This shell closes the front of a robot's ball-shaped shoulder and moves with the arm's bracket. From the shoulder's centre, y points back and z up. The bracket's front face lies at y = −66: a 66 mm disc about the y axis, with a 50 mm wide strip running down from it to z = −78.5, its front bevelled at 45° below z = −50. Six M6 screws on a 38 mm circle in that disc must stay reachable for service, through a separate lid. Behind, the ball's rear half ends at y = −36 in a circle of 60 mm radius, and turns against this shell about y. Below, the upper arm begins with a radius of 52 mm about the z axis at z = −80, and turns about that axis under the shell. The bracket swings about y from 20° inward to 200° outward. On the inner side it passes a fixed collar about the x axis, whose face lies 60.5 mm from the shoulder's centre at a radius of 37.5 mm, and falls back to 64 mm at a radius of 50.6 mm. The shell sees only knocks, indoors. Make four a year.

The shell has to join two round edges that lie at right angles, one behind and one below. That calls for a free-form surface, and at four a year for sintered PA12, filled and painted.

The outside starts as a small flat at y = −76 and swells to a half width of 59.7 mm at y = −37. That matches the ball's rear with a 1 mm gap, in which the two can turn. Below the axis it reaches further down and is trimmed by a cone, so that it meets the arm's 52 mm radius. The wall is nominally 2.5 mm.

Below the axis the shell's sides bulge past the 59.7 mm circle. With the rear edge at y = −37 all round, one side would touch the collar from about 9° inward and overlap it by almost 3 mm at 20°; near 200° the other side would do the same. So the rear edge is cut back to y = −44 between z = −2 and z = −60, on both sides. That leaves about 0.9 mm to the collar over the whole swing, and widens the gap to the ball's rear there from 1 mm to 8 mm.

A keyhole opening, 54.6 mm wide, frees the screw circle and the middle of the strip below it. Two ribs inside, 2.4 mm thick and 50.2 mm apart, straddle the strip. They are glued to its sides, so no screw shows on the shell.

The part in build123d (millimetres):

```python
"""Shoulder front. Closes the ball over the bracket, and lies on the sides of its strip."""

import functools
import math
from bisect import bisect
from itertools import accumulate
from build123d import *

SKIN = 2.5  # of the printed covers
PILOT = 1.5  # by which the bracket and this shell reach below ARM_FACE


def outline_at(x, y0, y1, z0, z1, n, mid):
    """The outline across X at x: y0 to y1 wide at height mid, z0 to z1 high. n above and below: 2 an ellipse, 6 nearly square."""
    y, half, edges = (y0 + y1) / 2, (y1 - y0) / 2, []
    for high, power in zip((z1 - mid, z0 - mid), n):
        turns = [k * math.pi / 400 for k in range(401)]
        rise = [abs(math.sin(t)) ** (2 / power) if 0 < k < 400 else 0 for k, t in enumerate(turns)]
        fine = [Vector(x, y + half * math.copysign(abs(math.cos(t)) ** (2 / power), math.cos(t)), mid + high * r) for t, r in zip(turns, rise)]
        run = [0, *accumulate((b - a).length for a, b in zip(fine, fine[1:]))]
        spots = [(bisect(run, s := run[-1] * k / 12) - 1, s) for k in range(1, 12)]
        points = [fine[0], *(fine[i] + (fine[i + 1] - fine[i]) * ((s - run[i]) / (run[i + 1] - run[i])) for i, s in spots), fine[-1]]
        ways = [Vector(0, 0, way * high).normalized() * (run[-1] / 12) for way in (1, -1)]
        edges.append(Edge.make_spline(points, ways, parameters=list(range(13)), scale=False))
    return Wire(edges)


def rounded(s, depth, how):
    """Rows that close the end s over depth: a "dome", a "barrel" about Y, or "flat" with an edge of that radius."""
    x, y0, y1, z0, z1, n, mid = s
    y, out = (y0 + y1) / 2, []
    for f in (0.12, 0.2, 0.3, 0.4, 0.5, 0.6, 0.7, 0.8, 0.87, 0.93, 0.97, 0.99, 1):
        fy, fz = {"dome": (f, f), "barrel": (1, f), "flat": (1, 1)}[how]
        edge = abs(depth) * (1 - f) * (how == "flat")
        out.append((x + depth * (1 - math.sqrt(1 - f * f)), y + (y0 - y) * fy + edge, y + (y1 - y) * fy - edge, mid + (z0 - mid) * fz + edge, mid + (z1 - mid) * fz - edge, n, mid))
    return out


def even(rows):
    """Rows at even steps, on curves that pass through the given ones and never overshoot them: a loft through uneven sections bulges."""
    flat = [(*r[:5], *(r[5] if isinstance(r[5], tuple) else (r[5], r[5])), r[6]) for r in rows]
    steps = [math.hypot(b[0] - a[0], max(abs(v - u) for u, v in zip(a[1:5], b[1:5]))) for a, b in zip(flat, flat[1:])]
    rates = [[(v - u) / h for u, v in zip(a, b)] for a, b, h in zip(flat, flat[1:], steps)]
    slopes = [rates[0], *([2 * p * q / (p + q) if p * q > 0 else 0 for p, q in zip(a, b)] for a, b in zip(rates, rates[1:])), rates[-1]]
    out, count = [], min(max(round(sum(steps) / 15), 20), 40)
    for i in range(count):
        s, k = i * sum(steps) / (count - 1), 0
        while k < len(steps) - 1 and s > steps[k]:
            s, k = s - steps[k], k + 1
        t, h = s / steps[k], steps[k]
        r = [(1 + 2 * t) * (1 - t) ** 2 * a + t * (1 - t) ** 2 * h * p + t * t * (3 - 2 * t) * b + t * t * (t - 1) * h * q for a, b, p, q in zip(flat[k], flat[k + 1], slopes[k], slopes[k + 1])]
        out.append((*r[:5], (r[5], r[6]), r[7]))
    return out


def laid(rows, wall, start, end):
    """The rows of a body, or with wall of the room inside it, which runs 1 past an open end."""
    rows = [(*r[:5], r[5] if len(r) > 5 else 2.5, r[6] if len(r) > 6 else (r[3] + r[4]) / 2) for r in rows]
    if wall:
        slope = lambda k, i: (rows[min(k + 1, len(rows) - 1)][i] - rows[max(k - 1, 0)][i]) / (rows[min(k + 1, len(rows) - 1)][0] - rows[max(k - 1, 0)][0])
        rows = [(r[0], *(r[i] + wall * math.hypot(1, slope(k, i)) * (1 if i % 2 else -1) for i in range(1, 5)), *r[5:]) for k, r in enumerate(rows)]
    for way, how in ((1, start), (-1, end)):
        first, rest = (rows[0], rows[1:]) if way > 0 else (rows[-1], rows[-2::-1])
        first = (first[0] + way * (wall if how else -bool(wall)), *first[1:])
        rows = ((rounded(first, way * (how[0] - wall * (how[1] == "dome")), how[1]) if how else [first]) + rest)[::way]
    return even(rows)


def body(rows, wall=0.0, start=None, end=None, at=Plane.XY):
    """A smooth solid along X through rows (x, y0, y1, z0, z1, n). start, end: (depth, "dome", "barrel" or "flat") closes that end."""
    return Solid.make_loft([at * outline_at(*row) for row in laid(rows, wall, start, end)])


SUB, CUT = Mode.SUBTRACT, Mode.INTERSECT
Y = Vector(0, 1, 0)
Z = Vector(0, 0, 1)
SIDES = (1, -1)


def disc(d, u=0, v=0):
    return Face(Wire.make_circle(d / 2, Plane((u, v, 0))))


def outline(*corners):
    """A face through corners (u, v) or (u, v, radius)."""
    bends = []
    for k, (u, v, *r) in enumerate(corners):
        p = Vector(u, v)
        a, b = ((Vector(*corners[(k + step) % len(corners)][:2]) - p).normalized() for step in (-1, 1))
        half, r = math.radians(a.get_angle(b)) / 2, r[0] if r else 0
        bends.append((p + a * (r / math.tan(half)), p + (a + b).normalized() * (r / math.sin(half) - r), p + b * (r / math.tan(half))) if r else (p, p, p))
    edges = []
    for (a, m, b), following in zip(bends, bends[1:] + bends[:1]):
        edges += [Edge.make_three_point_arc(a, m, b)] if (a - b).length > 1e-6 else []
        edges += [Edge.make_line(b, following[0])] if (following[0] - b).length > 1e-6 else []
    return Face(Wire(edges))


def rect(u0, u1, v0, v1, r=0):
    return outline((u0, v0, r), (u1, v0, r), (u1, v1, r), (u0, v1, r))


def twin(*half):
    """A face that is symmetric about u = 0, from the corners of its right half."""
    return outline(*half, *((-u, *rest) for u, *rest in reversed(half) if u))


def slabs(plane, way, faces, spans, mode):
    """Extrudes each face of the plane over each span along way."""
    faces = faces if isinstance(faces, list) else [faces]
    add([Solid.extrude(Pos(way * a) * (plane * face), way * (b - a)) for face in faces for a, b in spans], mode=mode)


def fore(faces, *spans, mode=Mode.ADD):
    """Extrudes a front view (x, z) along Y."""
    slabs(Plane.XZ, Y, faces, spans, mode)


ABDUCTION_FACE, ARM_FACE = -53, -77  # where the bracket is screwed to the motor units behind its disc (y) and under its strip (z)
STRIP = 50
BALL_SEAM = -36
BALL_FRONT = [(-76, 10, 15, 2), (-74, 24, 39, 2.1), (-69, 37, 63, 2.4), (-61, 46, 76, 2.4), (-50, 54, 84, 2.2), (BALL_SEAM - 1, 59.7, 92, 2)]


@functools.cache
def shoulder_nose(wall=0.0):
    """The ball's front, which narrows below to the upper arm's top."""
    low, r = ARM_FACE - PILOT, UPPER_ROWS[0][1] - 1.4 * wall
    with BuildPart(mode=Mode.PRIVATE) as nose:
        add(body([(y, -w, w, -reach, w, (2, n), 0) for y, w, reach, n in BALL_FRONT[bool(wall):]], wall, at=Plane((0, 0, 0), Y, Z)))
        add(Solid.make_cone(r - wall, r + 160, 160 + wall, Plane((0, 0, low - wall))), mode=CUT)
        if wall:
            fore(disc(200), (-90, BALL_FRONT[0][0] + wall + 0.5), mode=SUB)
    return nose.part


def keyhole(more):
    return twin((27 + more, 27 + more, 26.9 + more), (27 + more, -14, 27), (18 + more, -34, 30), (21 + more, -72 - more, 6 + more))


UPPER_ROWS = [(80, 52, -52, 52, 2), (120, 55, -55, 55, 2.1), (175, 58, -58, 57, 2.3), (228, 57, -50, 53, 2.5), (262, 53, -35, 47, 2.8),
              (300, 43, -15, 38, 3.4), (330, 38, -8, 30, 4.4)]

with BuildPart() as ribs:
    fore([rect(*sorted((s * (STRIP / 2 + 0.1), s * (STRIP / 2 + SKIN))), -60, -47) for s in SIDES], (-80, ABDUCTION_FACE))
    add(shoulder_nose(SKIN / 2), mode=CUT)
with BuildPart() as front:
    add(shoulder_nose())
    add(shoulder_nose(SKIN), mode=SUB)
    add(ribs.part)
    fore(keyhole(0.3), (-90, -44), mode=SUB)
    slabs(Plane.YZ, Vector(1, 0, 0), rect(-44, -30, -60, -2, 3), [(-70, 70)], SUB)  # the sides pass the fixed collar at both ends of the swing

result = front.part
```
